A robot carriage drags the end of its cable chain along, and we lack the arm between them. Put the origin midway between two M10 screws on the carriage, 34 mm apart in y; x points outward, y forward along the track. The arm lies on a 12 mm spacer, 40 × 60 mm, centred on the origin.

The chain's post, 20 mm in x by 50 in y, is welded on top at x 385, y −290. Its upper end, about 180 mm above, takes 100 N along the track and 100 N downward, both acting at x 325. A fixed rail cover lies at x 27 to 72, and its top is 4 mm below the spacer's top. Clamped cables occupy the carriage's edge from y −55 back to −625, so nothing may cross there. People work beside it. One per track, 40 a year.

A straight bar from screws to post would cut across the cables, so the arm is an L. It first runs straight out over the rail cover, 60 mm wide and no further back than y −30, and then turns back to the post in a leg 40 mm wide. That leg leaves 10 mm on each side of the 20 mm post for its weld, and runs 10 mm past it.

The plate is flat, because the spacer already lifts it 4 mm over the cover. I take 15 mm S235. At the screws, where two 11 mm holes leave 38 mm of width, the downward load gives 100 × 325 / (38 × 15² / 6) = 23 MPa. The set-back post also twists the outward part with about 47 N m, some 12 MPa. Stress is low; the thickness mostly keeps the chain's end steady.

One laser cut gives the outline, with 8 mm corner radii. Its edges are broken on both faces, since hands pass here. The screw holes are drilled, the post is welded on, and the whole is painted.

The part in FreeCAD (millimetres):

```python
"""Tow arm; z = 0 is its underside, on top of the 12 mm spacer."""

import FreeCAD as App
import Part
from FreeCAD import Vector

CLEAR = {3: 3.4, 4: 4.5, 5: 5.5, 6: 6.6, 8: 9, 10: 11, 12: 13.5, 16: 17.5, 24: 26}
TOW_AT = (360, 1020)
TOW_W = 60
TOW_T = 15
TOW_POST_AT = (745, 730)
TOW_REACH, TOW_BACK = TOW_POST_AT[0] - TOW_AT[0], TOW_POST_AT[1] - TOW_AT[1]
TOW_BOLTS = [(0, y) for y in (-17, 17)]

half = TOW_W / 2
points = [(-20, -half), (TOW_REACH - 20, -half), (TOW_REACH - 20, TOW_BACK - 35), (TOW_REACH + 20, TOW_BACK - 35), (TOW_REACH + 20, half), (-20, half)]
outline = Part.makePolygon([Vector(x, y, 0) for x, y in points + points[:1]])
arm = Part.Face(outline).extrude(Vector(0, 0, TOW_T))
arm = arm.makeFillet(8, [e for e in arm.Edges if e.BoundBox.ZLength > TOW_T / 2])
for x, y in TOW_BOLTS:
    arm = arm.cut(Part.makeCylinder(CLEAR[10] / 2, TOW_T + 2, Vector(x, y, -1)))

result = arm
Part.show(result)
```
